Design the cover that closes the front of a lathe's base under the headstock bay. It hides the rough cast bed and comes off for access to its inside. Positions in mm: x from the machine's left end, y back from its front, z from the floor.
- Bosses on the bed end at y 62, with M6 threads at x/z 1800/738, 2150/738, 1630/145 and 2150/145.
- Deck above: underside z 794, front edge y 60.
- Left neighbour: a panel whose side flange ends at x 1540, y 56.
- Right neighbour: the end panel, outer face x 2200, front edge y 62.
- Drip tray's rim below at z 25.
- Room: x 1500–2205, y 57–62, z 50–794, less a hexagon standoff of the left neighbour, 10 across flats, which runs back to the bed at x/z 1510/245.
- No load but knocks; oily hands and drips.
- 300 a year.

Between the bosses and the line of the deck's front edge there are just 2 mm, so a flat sheet of 2 mm DC01 comes out flush with the deck. It is laser cut and painted, without any bend: the four bosses hold it, and its neighbours cover or meet its edges.

The sheet is 680 x 719. On the left it starts at x 1520, 20 mm behind the neighbour's flange, so no slit shows from the front even if the two panels are hung a little apart. On the right it ends at x 2200 and covers the front edge of the end panel, which makes a closed corner without a flange. Its top meets the deck's underside, and its foot stays 50 mm above the tray's rim.

The holes are 6.6 for M6, which takes up small errors in the cast bosses' threads.

CAD program (FreeCAD, mm):

```python
"""Front panel."""

import FreeCAD as App
import Part
from FreeCAD import Vector

SHEET = 2
DECK_Z, DECK_T = 800, 6
BAY_FRONT = 60
BASE_X = 2200
SKIRT_Z = 85
GRILLE_PANEL_X = 1540
BED_TOP = DECK_Z - DECK_T
CLEARANCE = {3: 3.4, 4: 4.5, 5: 5.5, 6: 6.6, 8: 9, 10: 11, 12: 13.5, 16: 17.5}


def block(x0, x1, y0, y1, z0, z1):
    return Part.makeBox(x1 - x0, y1 - y0, z1 - z0, Vector(x0, y0, z0))


def drill(shape, spots, d):
    holes = [Part.makeCylinder(CLEARANCE[d] / 2, SHEET + 2, Vector(x, BAY_FRONT - 1, z), Vector(0, 1, 0)) for x, z in spots]
    return shape.cut(holes)


FRONT_PANEL_SCREWS = [(1800, 738), (2150, 738), (1630, 145), (2150, 145)]

piece = block(GRILLE_PANEL_X - 20, BASE_X, BAY_FRONT, BAY_FRONT + SHEET, SKIRT_Z - 10, BED_TOP)
piece = drill(piece, FRONT_PANEL_SCREWS, d=6)

result = piece
Part.show(result)
```
